To feed foam discs in a toy robot's launcher, this crank must slide a flat pusher 18 mm to and fro, once a turn, at 90 rpm. Heights are from the top of the launcher's deck: the pusher is of acetal, 3 mm thick, runs 0.05 mm above the deck and has a cross slot 4.2 mm wide and 23.2 mm long; the deck is 2 mm thick with a 24.2 mm hole round the crank's axis; a knurled 2.5 mm steel shaft comes up from a gearbox whose face is 4.5 mm below, and ends 0.5 mm below. Discs pass just over the pusher, so nothing may stand above it, and a jam brings the motor's peak of 0.09 N m; 200,000 a year.

An 18 mm stroke sets the pin 9 mm off the axis. The pin is 4 mm thick, which leaves 0.2 mm in the slot. It stops 2.8 mm above the deck, below the pusher's top, so discs slide over it freely.

In a jam at mid-stroke the pin takes 0.09 / 0.009 = 10 N. With a lever of about 1.7 mm that is under 3 MPa at its root. Mid-stroke is the mildest place, though: 10° before the end of the stroke the same torque pushes with 10 / sin 10° = 58 N, which makes 16 MPa. Only 0.14 mm of travel is left there, and a foam disc gives that much. Acetal yields at about 65 MPa, so wear matters more than strength. The crank is moulded in one piece, of acetal. The pusher is acetal too, and acetal running dry on itself wears and squeaks, so the crank must be moulded in nylon (PA6) instead, which runs well on acetal without grease and, even damp, yields only at about 45 MPa. Grease is no cure here: the discs pass right over the slot, and would carry it to the wheel that throws them.

The pin stands on a 23 mm disc, 1.8 mm thick, that lies inside the deck's hole with its face 0.2 mm below the top. The pusher can then run flat on the deck without touching it.

A 6 mm hub reaches down to 0.2 mm from the gearbox. This gives 3.8 mm of grip on the shaft, in a bore 0.06 mm too small for it, and no screw is needed. In a jam the knurl bears on the bore with 0.09 / 0.00125 = 72 N over 30 mm², or 2.4 MPa, which nylon holds too.

CAD program (build123d, mm):

```python
"""Crank. Lies flush in the deck; z = 0 is the deck's top."""

import math
from build123d import *

SLOPE = math.tan(math.radians(1))  # draft
PLAY = 0.2
SHAFT = 2.5
GRIP = 0.06
CASE_HALF = 9
DECK_Z = 293.5
THROW = 9
CRANK_PIN = 4
FEED_BOX_Z = 280


def spot(axes, along, across, out):
    return Vector(*((along, across, out)[axes.index(k)] for k in "xyz"))


def rod(axes, u, v, start, end, d, slope=0):
    """A round bar along the last of axes, narrowing towards end by slope."""
    plane, length = Plane(spot(axes, u, v, start), z_dir=spot(axes, 0, 0, end - start)), abs(end - start)
    return Solid.make_cone(d / 2, d / 2 - slope * length, length, plane) if slope else Solid.make_cylinder(d / 2, length, plane)


CRANK_D = 2 * THROW + CRANK_PIN + 1

with BuildPart() as part:
    add([rod("xyz", 0, 0, -PLAY, -2, CRANK_D), rod("xyz", 0, 0, -1, FEED_BOX_Z + CASE_HALF + PLAY - DECK_Z, 6, SLOPE), rod("xyz", 0, THROW, -1, 2.8, CRANK_PIN)])
    Hole((SHAFT - GRIP) / 2)

result = part.part
```
